A dredge pump stands on a half-round suction hood. This part joins the two and lets slurry pass up between them.

Heights are from the hood's axis, on the pump's upright axis.
- **Hood:** aluminium shell, 302 mm outside radius, 4 mm thick, axis level. You may cut an opening in its crest.
- **Pump:** flat face of 476 mm diameter at height 319, with a spigot 359.6 mm across and 6 mm long below it. Six M12 bolts on a 426 mm circle, at 30° and every 60°, are driven from below.
- **Through the middle:** the pump's underside reaches 30 mm below its face, within 292 mm diameter. Its strainer and guard, up to 232 mm across, hang from there to 333 mm below the face, and go in with the pump.
- **Load:** hood and skids, about 130 kg, hang from it in air. The motor can kick with 120 N m.
- The pump must stand square to the hood, though the hood distorts when it is fabricated.
- Fresh water and sand; 60 a year.

A round flange has to grow out of a cylinder only 17 mm below it. Bent from sheet, that is a difficult joint; as a sand casting over one core it is one piece. A356 welds to the aluminium shell and keeps the head light.

- **Saddle:** a 6 mm pad follows the shell's 302 mm radius and laps 15 mm over the opening's edge. The weld then runs on the shell, away from the flange.
- **Wall:** 9 mm, flared by 9° so the pattern draws, with a 35 mm blend into the pad.
- **Flange:** 14 mm thick, bored to 360 mm for the spigot. Seats of 22 mm under the bolt heads leave 12 mm to clamp.

The load is small: 130 kg over six M12 bolts is about 0.2 kN each. Accuracy matters more. The flange is therefore cast with stock, and faced, bored and drilled only after the hood is welded.

The model, in FreeCAD:

```python
"""Neck. Its flange is faced and bored when the hood is welded, and takes the pump's spigot."""

import math

import FreeCAD as App
import Part
from FreeCAD import Vector

CLEARANCE = {12: 13.5}


def polar(r, angle, z=0):
    return Vector(r * math.cos(math.radians(angle)), r * math.sin(math.radians(angle)), z)


def circle_of(r, angles, z=0):
    return [polar(r, a, z) for a in angles]


NECK_H = 319
HOOD_R = 302
NECK_R, NECK_FLARE, NECK_WALL, NECK_BLEND, NECK_FLANGE, NECK_BORE_R = 238, 9, 9, 35, 14, 180
NECK_PAD = (284, 272)
NECK_PAD_T = 6
NECK_BOLT_R, NECK_BOLTS, NECK_GRIP = 213, range(30, 390, 60), 12


def seam_points(count=72):
    """The neck's seam as (x, angle from the hood's crest)."""
    points = [polar(1, 360 * k / count) for k in range(count)]
    return [(NECK_PAD[0] * p.x, math.asin(NECK_PAD[1] * p.y / HOOD_R)) for p in points]


def seam_wedge():
    """What lies inside the seam, up to the flange's face, with sides square to the hood."""
    points = seam_points()
    loops = []
    for z in (100, NECK_H):
        curve = Part.BSplineCurve()
        curve.interpolate(
            Points=[Vector(x, z * math.tan(a), z) for x, a in points],
            PeriodicFlag=True,
            Parameters=[float(k) for k in range(len(points) + 1)],
        )
        loops.append(Part.Wire([curve.toShape()]))
    return Part.makeLoft(loops, True, True)


def neck_radius(z):
    return NECK_R + (NECK_H - z) * math.tan(math.radians(NECK_FLARE))


def hood_cylinder(r):
    """A cylinder along X, with its seam line at the bottom."""
    return Part.makeCylinder(r, 800, Vector(0, 0, -400)).rotated(Vector(0, 0, 0), Vector(0, 1, 0), 90)


def neck_outside():
    cone = Part.makeCone(neck_radius(100), neck_radius(400), 300, Vector(0, 0, 100))
    body = hood_cylinder(HOOD_R + NECK_PAD_T).fuse(cone).removeSplitter()
    blend = [e for e in body.Edges if not isinstance(e.Curve, (Part.Line, Part.Circle))]
    return body.makeFillet(NECK_BLEND, blend)


def neck_inside():
    under = NECK_H - NECK_FLANGE
    cone = Part.makeCone(neck_radius(100) - NECK_WALL, neck_radius(under) - NECK_WALL, under - 100, Vector(0, 0, 100))
    cone = cone.makeFillet(3, [e for e in cone.Edges if abs(e.CenterOfMass.z - under) < 0.01])
    bore = Part.makeCylinder(NECK_BORE_R, NECK_H + 40 - 100, Vector(0, 0, 100))
    return hood_cylinder(HOOD_R).multiFuse([cone, bore]).removeSplitter()


# Bolt holes through the flange, with seats counterbored from below
under = NECK_H - NECK_FLANGE
NECK_SEATS = [
    Part.makeCylinder(22 / 2, NECK_FLANGE - NECK_GRIP + 1, p)
    for p in circle_of(NECK_BOLT_R, NECK_BOLTS, under - 1)
]
NECK_HOLES = [
    Part.makeCylinder(CLEARANCE[12] / 2, NECK_FLANGE + 2, p)
    for p in circle_of(NECK_BOLT_R, NECK_BOLTS, under - 1)
]

piece = neck_outside().common(seam_wedge())
piece = piece.cut(neck_inside())
for hole in NECK_SEATS + NECK_HOLES:
    piece = piece.cut(hole)

result = piece
Part.show(result)
```
